Where a robot's wrist bends by ±122.5°, its motor leads make a loose loop on the side of the fork, and this cover shields them from paint and knocks. On the fork's flat side, with the bend axis as datum and x forward, the seat is a 45 mm radius round the axis, then 82 mm wide back to x = -130, narrowing to 66 mm at x = -197; M3 threads lie at (-190, ±27), (-84, ±36.5) and (23.2, ±33.2) mm. The leads and an air tube reach 22 mm above that side and ±26 mm across, and they must move freely; a 0.8 mm squeezed gasket seals the joint to IP54. Annual need: 300.

The shape follows the loop: a raised keyhole, round over the axis and tapering to the tail, on a flange that matches the seat. Sand-cast A356 gives it in one piece that takes a knock, with only the joint face and the screw seats machined.

The crown is 27 mm high with a 3.5 mm wall, so 23.5 mm is free inside. With the gasket, the air tube keeps 2.3 mm. Across, the hollow is about 55 mm wide, against 52 for the loop. More height would only make the wrist wider.

The flange is 5 mm thick and some 10 mm wide outside the crown, enough for 6.5 mm spot faces under the six M3 heads. A 5 mm radius round the crown leaves no sharp edge for the gun's hoses that pass over it.

CAD program (CadQuery, mm):

```python
"""Cable cover."""

import math
import cadquery as cq

DRAFT = 1.5                      # of sand castings: degrees
CLEAR = {3: 3.4, 4: 4.5, 5: 5.5, 6: 6.6, 8: 9, 10: 11, 12: 13.5, 14: 15.5}
HEAD = {3: (5.5, 2.5), 4: (7, 3), 5: (8.5, 4), 6: (10, 5), 8: (13, 6), 10: (16, 8), 12: (18, 10), 14: (21, 12)}   # ISO 4762: across, key


def on_circle(d, angles):
    return [(d / 2 * math.cos(math.radians(a)), d / 2 * math.sin(math.radians(a))) for a in angles]


def both_sides(half):
    """Corners or spots mirrored about the x axis, in order round the outline."""
    return [(x, -y) for x, y in half] + half[::-1]


def rounded(corners):
    """The corner circles (x, y, r) between the ends of a line that turns anticlockwise."""
    circles = []
    for before, (x, y, r), after in zip(corners, corners[1:], corners[2:]):
        here = cq.Vector(x, y)
        a, b = (cq.Vector(*before[:2]) - here).normalized(), (cq.Vector(*after[:2]) - here).normalized()
        centre = here + (a + b).normalized() * (r / math.sin(a.getAngle(b) / 2))
        circles.append((centre.x, centre.y, r))
    return circles


def tangents(circles, inset=0):
    """The straight runs (start, end) of a band laid round the circles."""
    runs = []
    for (x0, y0, r0), (x1, y1, r1) in zip(circles, circles[1:] + circles[:1]):
        way = math.atan2(y1 - y0, x1 - x0) - math.asin((r1 - r0) / math.hypot(x1 - x0, y1 - y0))
        out_x, out_y = math.sin(way), -math.cos(way)
        runs.append((
            (x0 + out_x * (r0 - inset), y0 + out_y * (r0 - inset)),
            (x1 + out_x * (r1 - inset), y1 + out_y * (r1 - inset)),
        ))
    return runs


def outline(circles, z, inset=0):
    """The wire of that band, at height z."""
    runs = tangents(circles, inset)
    band = cq.Workplane("XY", origin=(0, 0, z)).moveTo(*runs[0][0])
    for (_, end), (following, _) in zip(runs, runs[1:] + runs[:1]):
        band = band.lineTo(*end).tangentArcPoint(following, relative=False)
    return band.close().val()


def block(circles, z, height, inset=0):
    """A cast body: widest at its foot, drafted above it."""
    top_inset = inset + height * math.tan(math.radians(DRAFT))
    wires = [outline(circles, z, inset), outline(circles, z + height, top_inset)]
    return cq.Workplane(obj=cq.Solid.makeLoft(wires, True))


FORK_HALF = 47
CABLE_CHEEK_R = 45


def keyhole(r, half, tail_x, tail_half, knee_x=-130, blend=10):
    """Keyhole outline of seat or crown: round about the bend axis, straight back to the knee, then narrowing to its tail."""
    hollow_x = -math.sqrt((r + blend + 0.05) ** 2 - (half + blend) ** 2)
    tail = rounded([(hollow_x, half, 0), (knee_x, half, 40), (tail_x, tail_half, 7), (tail_x, -tail_half, 7), (knee_x, -half, 40), (hollow_x, -half, 0)])
    return [(0, 0, r), (hollow_x, half + blend, -blend), *tail, (hollow_x, -half - blend, -blend)]


CABLE_CHEEK = keyhole(CABLE_CHEEK_R, FORK_HALF - 6, -197, 33)
CABLE_SPOTS = both_sides([(-190, 27), (-84, 36.5), *on_circle(2 * CABLE_CHEEK_R - 9, [55])])
CROWN = keyhole(35, 31, -186, 20, blend=6)
FLANGE, HEIGHT, WALL = 5, 27, 3.5
CROWN_EDGE = 5
SCREW = 3

flange = block(CABLE_CHEEK, 0, FLANGE)
crown = block(CROWN, 1, HEIGHT - 1).faces(">Z").edges().fillet(CROWN_EDGE)
hollow = (
    block(CROWN, -4, HEIGHT - WALL + 4, inset=WALL - 0.2)
    .faces(">Z").edges().fillet(max(CROWN_EDGE - WALL, 2))
)
cover = flange.union(crown).cut(hollow)

# screw holes, their heads sunk 1 into the flange
result = (
    cover.copyWorkplane(cq.Workplane("XY", origin=(0, 0, FLANGE + 1)))
    .pushPoints(CABLE_SPOTS)
    .cboreHole(CLEAR[SCREW], HEAD[SCREW][0] + 1, 2)
)
```
